Four light rods have to be held above the roof of a module cage by one piece that a hand clips on and takes off. Datum (mm): x from the cage's middle, y from its mouth, z from its underside.
- Roof top z 13.8; side walls' outer faces x ±46.54. Folded tabs leave the roof free only from y 16.6 to 32.3.
- Each side wall has a lance at y 24.5, 1.4 wide, standing 0.3 proud, its tip pointing down at z 10.2.
- Rods are 1.6 round, along y at z 15.7, 2 left of the port centres (x ±11.62, ±34.85). Each has two collars, 2.2 round, filling y 19.65 to 20.85 and 28.15 to 29.35.
- Rods must not be squeezed, which would cost light, but may shift only about 0.1 lengthwise.
- Later sets may have four rods a port, 4 apart.

Yearly need: 100,000.

A flat strip across the roof does most of this job, so I stamp it from half-hard 304, 0.25 mm thick. At 14.5 mm wide it lies between the folded tabs.

Its ends turn down as clips 5 mm wide. A window in each drops over a lance, whose tip then blocks the way up until the clip is spread by hand.

Each rod lies in two forks, bent up out of the strip just outside the collars. The gap to each collar is 0.05 mm, so the forks fix the rod's length position. They leave the die open and wider than the rod. Once it is laid in, a die curls the prongs over it to a stop, leaving a mouth of about 1.1 mm. That holds a 1.6 mm rod without biting, and only the thin edges of the sheet touch it.

The three spare places a port are cut but stay flat, ready to be raised for a fuller set.

The model, in FreeCAD:

```python
"""Carrier. About the middle of its underside."""

from math import cos, radians, sin
import FreeCAD as App
import Part
from FreeCAD import Vector

PORTS, PORT_W, PORT_H, PITCH = 4, 22.88, 13.3, 23.23  # OSFP cage, for modules of 22.58 x 13
T = 0.25  # thickness of this strip and of the cage's sheet, bent to an inside radius of one thickness
W = (PORTS - 1) * PITCH + PORT_W + 2 * T
H = PORT_H + 2 * T
PORT_X = [(i - (PORTS - 1) / 2) * PITCH for i in range(PORTS)]
LAP = 0.02
RELIEF = 0.2
CATCH_W, CATCH_L = 2, 2.2  # windows that snap over the lances
CARRIER_W = 14.5
CARRIER_R = 1
CLIP_W, CLIP_Z, CLIP_CATCH_Z = 5, 8.7, 10
FORKS, FORK_PITCH, FORK_W, FORK_L, FORK_SLIT, FORK_ROOT = 4, 4, 2.5, 3.2, 0.5, 5.6
FORK_Y = FORK_ROOT - RELIEF - 1.5 * T
FORK_FLARE, FORK_WRAP = 0.15, 48  # a fork opens wider than the pipe, and is then closed so many degrees over it
PIPE_D = 1.6
PIPE_Z = 15.7
PIPE_X = -FORK_PITCH / 2  # the second of a port's four fork places


def row(count, pitch):
    return [(i - (count - 1) / 2) * pitch for i in range(count)]


def fork_seat():
    """The room between the open prongs of a fork, toward y."""
    right, left = Vector(PIPE_D / 2, 0, 0), Vector(-PIPE_D / 2, 0, 0)
    flare = Part.makePolygon([
        right,
        Vector(PIPE_D / 2 + FORK_FLARE, FORK_W / 2, 0),
        Vector(-PIPE_D / 2 - FORK_FLARE, FORK_W / 2, 0),
        left,
    ])
    arc = Part.Arc(left, Vector(0, -PIPE_D / 2, 0), right).toShape()
    return Part.Face(Part.Wire(flare.Edges + [arc]))


def clip_block(width, top, radius):
    """A block as wide as the clips, rounded along its two upper ends."""
    bottom = CLIP_Z - H
    block = Part.makeBox(width, CLIP_W, top - bottom, Vector(-width / 2, -CLIP_W / 2, bottom))
    ends = [
        e for e in block.Edges
        if abs(e.CenterOfMass.z - top) < 1e-6 and abs(e.CenterOfMass.y) < 1e-6
    ]
    return block.makeFillet(radius, ends)


as_stamped = False

clip, rise = W / 2 + LAP + T / 2, PIPE_Z - H
flat_seat = FORK_ROOT - RELIEF - 1.5 * T * radians(90) - (rise - 2 * T)

length = W - 3 * T
carrier = Part.makeBox(length, CARRIER_W, T, Vector(-length / 2, -CARRIER_W / 2, 0))
corners = [e for e in carrier.Edges if abs(e.CenterOfMass.z - T / 2) < 1e-6]
carrier = carrier.makeFillet(CARRIER_R, corners)

# Clips that snap over the lances of the side walls
clips = clip_block(2 * clip + T, T, 2 * T)
inside = clip_block(2 * clip - T, 0, T)
carrier = carrier.fuse(clips.cut(inside))
for hand in (-1, 1):
    catch = Part.makeBox(
        T, CATCH_W, CATCH_L, Vector(hand * clip - T / 2, -CATCH_W / 2, CLIP_CATCH_Z - H)
    )
    carrier = carrier.cut(catch)

# Spare forks, for sets with more pipes, stay flat
window = Part.makeBox(
    FORK_W + 2 * FORK_SLIT, FORK_L + FORK_SLIT, T, Vector(-FORK_W / 2 - FORK_SLIT, -FORK_ROOT, 0)
)
blank = Part.makeBox(FORK_W, FORK_L, T, Vector(-FORK_W / 2, -FORK_ROOT, 0))
flat_room = fork_seat().translated(Vector(0, -flat_seat, 0)).extrude(Vector(0, 0, T))
spare = window.cut(blank).fuse(flat_room).removeSplitter()

# Two raised forks for each pipe. A die curls their prongs over it, down to a stop, so that they hold without biting
fork_top = T / 2 + FORK_L - RELIEF - 1.5 * T * radians(90) + 1.5 * T
bend_y, bend_z = FORK_ROOT - RELIEF, 2 * T
s = sin(radians(45))
x = -FORK_W / 2
outer = Part.Arc(
    Vector(x, bend_y, 0),
    Vector(x, bend_y - 2 * T * s, bend_z - 2 * T * s),
    Vector(x, FORK_Y - T / 2, bend_z),
).toShape()
upright = Part.makePolygon([
    Vector(x, FORK_Y - T / 2, bend_z),
    Vector(x, FORK_Y - T / 2, fork_top),
    Vector(x, FORK_Y + T / 2, fork_top),
    Vector(x, FORK_Y + T / 2, bend_z),
])
inner = Part.Arc(
    Vector(x, FORK_Y + T / 2, bend_z),
    Vector(x, bend_y - T * s, bend_z - T * s),
    Vector(x, bend_y, T),
).toShape()
root = Part.makePolygon([
    Vector(x, bend_y, T),
    Vector(x, FORK_ROOT, T),
    Vector(x, FORK_ROOT, 0),
    Vector(x, bend_y, 0),
])
profile = Part.Wire([outer] + upright.Edges + [inner] + root.Edges)
fork = Part.Face(profile).extrude(Vector(FORK_W, 0, 0))

seat = fork_seat().rotated(Vector(0, 0, 0), Vector(1, 0, 0), 90)
seat = seat.translated(Vector(0, CARRIER_W / 2, rise)).extrude(Vector(0, -CARRIER_W / 2, 0))
fork = fork.cut(seat)
if not as_stamped:
    fork = fork.cut(Part.makeBox(FORK_W, CARRIER_W / 2, FORK_W, Vector(-FORK_W / 2, 0, rise)))
    across, up = FORK_W * cos(radians(FORK_WRAP)), FORK_W * sin(radians(FORK_WRAP))
    mouth = Part.Face(Part.makePolygon([
        Vector(0, FORK_Y - T, rise),
        Vector(across, FORK_Y - T, rise + up),
        Vector(-across, FORK_Y - T, rise + up),
        Vector(0, FORK_Y - T, rise),
    ])).extrude(Vector(0, 2 * T, 0))
    start, along = Vector(0, FORK_Y - T / 2, rise), Vector(0, 1, 0)
    curl = Part.makeCylinder(FORK_W / 2, T, start, along)
    curl = curl.cut(Part.makeCylinder(PIPE_D / 2, T, start, along)).cut(mouth)
    fork = fork.fuse(curl).removeSplitter()

middle, across_y = Vector(0, 0, 0), Vector(0, 1, 0)
windows = [window, window.mirror(middle, across_y)]
spares = [spare, spare.mirror(middle, across_y)]
forks = [fork, fork.mirror(middle, across_y)]
openings, raised = [], []
for x in PORT_X:
    for dx in row(FORKS, FORK_PITCH):
        place = Vector(x + dx, 0, 0)
        if dx == PIPE_X:
            openings += [shape.translated(place) for shape in windows]
            raised += [shape.translated(place) for shape in forks]
        else:
            openings += [shape.translated(place) for shape in spares]
carrier = carrier.cut(openings).multiFuse(raised)

result = carrier.removeSplitter()
Part.show(result)
```
